Design the lid of the base, which also carries the sweep spindle's top bush. Datum: spindle axis at the base's flat shoulder (x -102 to 25, y ±77; x rearward). A locating rim on the shoulder, 2 high, measures 106.6 x 145.6 outside, centred at x -39.5. Pillars 10 high at x -85 and 6, y ±64, pass 2.9 mm thread-forming screws upward. The linkage inside rises 20.9, but only 19.8 within 9 of the spindle axis.

The snap-in bush is 13 across, with its flange seat at 31 and barbs 7.5 lower. It takes 16 N down and 45 N sideways. A selector's 10 mm stem turns at (-64, -40) under a lever seated at 25; its disc tops out at 9.4. It swings 105° in four clicks against a sprung 5 mm ball, 21 rearward of the stem, and its 6 mm lug at that radius needs end stops, with its centre at -125° and -20° from x. A cover (x -49 to 0, y -72 to -14) screws on from below at (-32, -65) and (-32, -21), where the linkage rises only 6.5. Two 4 mm leads leave at (-45, 34) and (-32, 34); their plugs measure 12.3 x 5.7, their strain reliefs fit 10 mm holes in 2 mm. 20,000 a year.

The deck is a shallow box that locates, guides and covers, with modest loads, so I mould it in ABS with 2.5 mm walls and 1° of draft. It is 24 mm high, which puts the ceiling at 21.5, just above the linkage.

Everything that needs height grows from the top panel. An 18 mm boss carries the bush at 31, with a wider bore below for its barbs. A 15 mm boss guides the selector's stem. Two 9 mm posts hang to 0.3 mm above the selector's disc and stop its lug at both ends. One of them is bored 5.2 mm, so it also guides the detent ball.

The screws enter blind bosses from below, so none shows outside. Each lead has a 10 mm hole, and a 6.4 mm slot joins the two so that a finished plug passes. There the panel is thinned to the 2 mm that the reliefs grip. Four engraved ticks on a raised field mark the lever's clicks.

The model, in CadQuery:

```python
"""Deck. Heights count from the table, 85 below the base's shoulder."""

from math import asin, cos, degrees, radians, sin, tan
import cadquery as cq

WALL, THIN, RIB = 2.5, 2, 1.6  # moulded walls and ribs
DRAFT, SLIGHT = 1, 0.6  # degrees, on walls and on ribs and bores
PLAY = 0.2
GAP = 0.3
LEAD_IN = 0.4
ORIGIN = [(0, 0)]
PILOT = {2.2: 1.8, 2.9: 2.4, 3.5: 2.9}
CLEAR = {2.2: 2.5, 2.5: 2.9, 2.9: 3.3, 3: 3.4, 3.5: 3.9, 4: 4.5, 6: 6.4}
BOSS = {2.2: 5.2, 2.9: 6.4, 3.5: 7.4}
BUSH = {6: (9, 12), 8: (11, 14), 10: (13, 18)}  # by shaft: outside and flange
BUSH_L = 9
BARB = 0.35
BARB_L = 1.5
BUSH_SEAT_L = BUSH_L - BARB_L - PLAY
GROMMET_GRIP = 2
RELIEF_HOLE = 10
RELIEF_D = 12.5
PLUG_WAY = 6.4  # slot beside each relief, at least 15 long with its hole; it passes the JST XHP-4 plug, 12.3 x 5.7


def polar(r, angle, about=(0, 0)):
    return about[0] + r * cos(radians(angle)), about[1] + r * sin(radians(angle))


def inset(area, by):
    x0, x1, y0, y1 = area
    return x0 + by, x1 - by, y0 + by, y1 - by


def grid(xs, ys):
    return [(x, y) for x in xs for y in ys]


def lean(depth, draft=SLIGHT):
    return abs(depth) * tan(radians(draft))


SHOULDER_Z = 85
DECK, DECK_Z = (-95.5, 16.5, -75.5, 75.5), 109
DECK_SCREWS, PILLAR_Z = grid([-85, 6], [-64, 64]), 95
DECK_LEADS = [(-45, 34), (-32, 34)]
DIAL, DIAL_Z = (-92, -49.3, -72, -17), 109.6  # raised field under the lever
COLLAR_D, COLLAR_H = 26, 3
HATCH_SCREWS, HATCH_PAD = grid([-32], [-65, -21]), 1
LEVER_AT, LEVER_Z = (-64, -40), 110
CLICKS = (105, 70, 35, 0)  # lever angles of sweep levels 0 to 3
TICK_R, TICK = 13.3, (2.4, 1, 0.4)  # engraved marks of the four levels
SELECTOR_T = 2.5
SELECTOR_Z = 91.9
STEM_D = 10
DETENT_R = 21
DETENT_BALL = 5
DETENT_AT = polar(DETENT_R, 0, LEVER_AT)
TOWER_D, TOWER_Z, POST_D = 8, 113, 9
LUG_D = 6
LUG_ANGLE = 2 * degrees(asin((POST_D + LUG_D - PLAY) / 4 / DETENT_R))
STOP_POST_AT = polar(DETENT_R, CLICKS[-1] - CLICKS[0] - 2 * LUG_ANGLE, LEVER_AT)
UPPER_BUSH_Z = 116
DECK_BOSS_Z = 105.2


def block(area, z0, z1, r, draft=DRAFT):
    """A block with rounded corners, which narrows from z0 up to z1."""
    x0, x1, y0, y1 = area
    outline = cq.Sketch().rect(x1 - x0, y1 - y0).vertices().fillet(r)
    return (
        cq.Workplane("XY", origin=((x0 + x1) / 2, (y0 + y1) / 2, z0))
        .placeSketch(outline)
        .extrude(z1 - z0, taper=draft)
    )


def slot(a, b, width, z0, z1):
    """A slot along x, with its end centres at a and b."""
    return (
        cq.Workplane("XY", origin=((a[0] + b[0]) / 2, (a[1] + b[1]) / 2, z0))
        .slot2D(abs(b[0] - a[0]) + width, width)
        .extrude(z1 - z0)
    )


def boss(places, d, z0, z1, draft=SLIGHT):
    """Round bosses of diameter d at z0, which narrow toward z1."""
    height = abs(z1 - z0)
    base, way = cq.Vector(0, 0, z0), cq.Vector(0, 0, 1 if z1 > z0 else -1)
    if draft:
        solid = cq.Solid.makeCone(d / 2, d / 2 - lean(height, draft), height, base, way)
    else:
        solid = cq.Solid.makeCylinder(d / 2, height, base, way)
    return (
        cq.Workplane("XY")
        .pushPoints(places)
        .eachpoint(lambda loc: solid.moved(loc), True)
        .combine()
    )


def seat(places, d, z0, z1, draft=0, lead=LEAD_IN):
    """Bores with a lead-in at z0."""
    lead_end = z0 + (lead if z1 > z0 else -lead)
    return boss(places, d, z0, z1, draft).union(boss(places, d + 2 * lead, z0, lead_end, 45))


def lead_way(ends, holes, z0, z1):
    """The slot through which a plug passes, and the holes in it for the strain reliefs."""
    return slot(*ends, PLUG_WAY, z0, z1).union(boss(holes, RELIEF_HOLE, z0, z1, 0))


def pilot(places, screw, z0, z1):
    """Cored holes for thread-forming screws that enter at z0."""
    return seat(places, PILOT[screw], z0, z1, SLIGHT)


def bush_seat(places, shaft, z, end):
    """The seat of a bush whose flange lies on z, and the room for its barbs from there to the end."""
    ledge = z + (BUSH_SEAT_L if end > z else -BUSH_SEAT_L)
    return seat(places, BUSH[shaft][0] + 0.05, z, ledge).union(
        boss(places, BUSH[shaft][0] + 2 * BARB + GAP, ledge, end, -SLIGHT)
    )


under = DECK_Z - WALL
hanging = SELECTOR_Z + SELECTOR_T + GAP

# the room inside, less its bosses
room = (
    block(inset(DECK, WALL), SHOULDER_Z, under, r=1)
    .cut(boss(DECK_SCREWS, BOSS[2.9], PILLAR_Z, under, -SLIGHT))
    .cut(boss(ORIGIN, BUSH[10][1], under, DECK_BOSS_Z))
    .cut(boss([LEVER_AT], STEM_D + 2 * WALL, under, hanging))
    .cut(boss([DETENT_AT, STOP_POST_AT], POST_D, under, hanging))
    .cut(boss(HATCH_SCREWS, BOSS[2.9], under, under - HATCH_PAD))
)

collar = boss(ORIGIN, COLLAR_D, DECK_Z, DECK_Z + COLLAR_H, DRAFT).cut(
    boss(ORIGIN, COLLAR_D - 2 * THIN, DECK_Z + COLLAR_H, DECK_Z, DRAFT)
)

deck = (
    block(DECK, SHOULDER_Z, DECK_Z, r=2.5)
    .faces(">Z")
    .edges()
    .fillet(1.5)
    .union(block(DIAL, DECK_Z, DIAL_Z, r=1.5, draft=15))
    .cut(room)
    .union(collar)
    .union(boss(ORIGIN, BUSH[10][1], DECK_Z, UPPER_BUSH_Z))
    .union(boss([LEVER_AT], STEM_D + 2 * WALL, DECK_Z, LEVER_Z))
    .union(boss([DETENT_AT], TOWER_D, DECK_Z, TOWER_Z))
    .cut(bush_seat(ORIGIN, 10, UPPER_BUSH_Z, DECK_BOSS_Z))
    .cut(seat([LEVER_AT], STEM_D + PLAY, hanging, LEVER_Z, SLIGHT))
    .cut(boss([DETENT_AT], DETENT_BALL + PLAY, hanging, TOWER_Z, -SLIGHT))
    .cut(boss([STOP_POST_AT], POST_D - 2 * RIB, hanging, under))
    .cut(pilot(DECK_SCREWS, 2.9, PILLAR_Z, under))
    .cut(boss(HATCH_SCREWS, CLEAR[2.9], under - HATCH_PAD, DECK_Z, 0))
    .cut(lead_way(DECK_LEADS, DECK_LEADS, under, DECK_Z))
    .cut(slot(*DECK_LEADS, RELIEF_D + 1, under, DECK_Z - GROMMET_GRIP))
)
for a in CLICKS:
    deck = deck.cut(
        cq.Workplane("XY", origin=(*LEVER_AT, DIAL_Z))
        .transformed(rotate=(0, 0, a))
        .center(TICK_R, 0)
        .box(TICK[0], TICK[1], 2 * TICK[2])
    )

result = deck
```
